Two loose gear clusters with 3 mm bores turn on this fixed shaft in a small robot's gearbox, at up to 1,300 rpm in grease. Distances are from the gearbox's mid-plane. The inner end sits in a 3 mm hole through a wall that reaches 2 mm either side of that plane, and a twin shaft enters from the far side. The gears end at 23.7 mm. The outer wall has a 2 mm hole from 24.1 to 27.6 mm.

With a wheel held, the outer cluster pushes sideways with 24 N at 20.7 mm. During assembly the shaft must stand upright in the outer wall while gears are stacked on it, and afterwards it must stay in without extra parts. Ten a year.

The shaft is stepped, so that its own shape keeps it in place. A 2.95 mm body carries the gears with 0.05 mm of play, and a 1.95 mm pivot plugs into the outer wall. The shoulder at 23.8 mm stops it moving outward, and the twin, 0.2 mm away, stops it moving inward.

The pivot reaches 27 mm. That is 2.9 mm of engagement, enough to stand the shaft up for stacking.

The pivot's root is the weak section. The outer support takes about 19 N, 1.75 mm away, so the stress is 34 N mm / 0.73 mm³ = 47 MPa, low for steel.

The free-cutting bar is turned at both ends, then the body is ground centreless, since it is the gears' bearing surface. Chamfers on both tips ease it into its holes.

The model, in build123d:

```python
"""Idler shaft. It stands in its shell while the gears are stacked; its shoulder and its twin keep it there."""

from math import copysign
from build123d import *

PLAY = 0.05  # running clearance, taken off the shaft
END_PLAY, PRINT_PLAY = 0.1, 0.3  # between machined faces, and what a printed face gets on top of that
LEAD_IN, MOUTH = 0.3, 0.2  # chamfers on the shaft's tips, and on the edge of its shoulder
PINION_L = 8.5
SHAFT_D = 3
FIRST_X = 6.6
STEP = PINION_L + END_PLAY
IDLER_END = FIRST_X + 2 * STEP + PRINT_PLAY
SHAFT_START = 0.1
IDLER_TIP = 27
IDLER_PIVOT_D = 2


def turned(*corners):
    """A half section through (radius, z) corners, to revolve about z."""
    with BuildSketch(Plane.XZ) as section:
        Polygon(*corners, align=None)
    return section.sketch


def spigot(d, tip, root):
    """The (radius, z) corners of a round end, from its lead-in to its shoulder."""
    return [(d / 2 - LEAD_IN, tip), (d / 2, tip + copysign(LEAD_IN, root - tip)), (d / 2, root)]


IDLER_SHOULDER = IDLER_END - PRINT_PLAY
IDLER_PIVOT = [*spigot(IDLER_PIVOT_D - PLAY, IDLER_TIP, IDLER_SHOULDER), ((SHAFT_D - PLAY) / 2 - MOUTH, IDLER_SHOULDER), ((SHAFT_D - PLAY) / 2, IDLER_SHOULDER - MOUTH)]
IDLER_NOSE = spigot(SHAFT_D - PLAY, SHAFT_START, SHAFT_START + 2 * LEAD_IN)

with BuildPart() as shaft:
    revolve(turned((0, IDLER_TIP), *IDLER_PIVOT, *IDLER_NOSE[1::-1], (0, SHAFT_START)), Axis.Z)

result = shaft.part
```
